A sheet-steel wall, 3 mm thick, 646 mm long and 168 mm high, stands on a steel deck and carries an oil pump on its rear face. The pump weighs 4.2 kg with its oil, and its centre lies about 55 mm behind the wall. The wall needs bracing from the front so that it doesn't rock as the machine moves. Measured from the wall's left end, a window ends at 169 mm and a terminal box begins at 312 mm. A cable lies on the deck from 64 mm in front of the wall, and a folded lip overhangs at 165 mm height. One brace per machine, 40 a year, joined to steel on both edges.

Strength isn't the question: the pump's overhang makes only 2.3 Nm. Stiffness is. The bare sheet has a second moment of about 1,500 mm⁴ along its foot, while a 6.35 mm rib 60 mm deep has 114,000 mm⁴. One rib between window and box is enough.

It is a laser-cut S235 triangle, welded to wall and deck. It runs 60 mm out, which stops 4 mm short of the cable, and 150 mm up, which leaves 15 mm under the lip and keeps clear of its bend. Both tips are cut to 12 mm, since a sharp point would burn away in welding.

The inner corner is left square. The wall's own seam on this side therefore has to stop short of the rib.

CAD program (OpenSCAD, mm):

```openscad
// Wall rib.

$fn = 96;

PLATE = 6.35;
WALL_RIB = [60, 150];

// A triangular web with its tips cut off.
module gusset(out, down, t, land = 8) {
    linear_extrude(t)
        polygon([[0, 0], [out, 0], [out, land], [land, down], [0, down]]);
}

gusset(WALL_RIB[0], WALL_RIB[1], PLATE, 12);
```
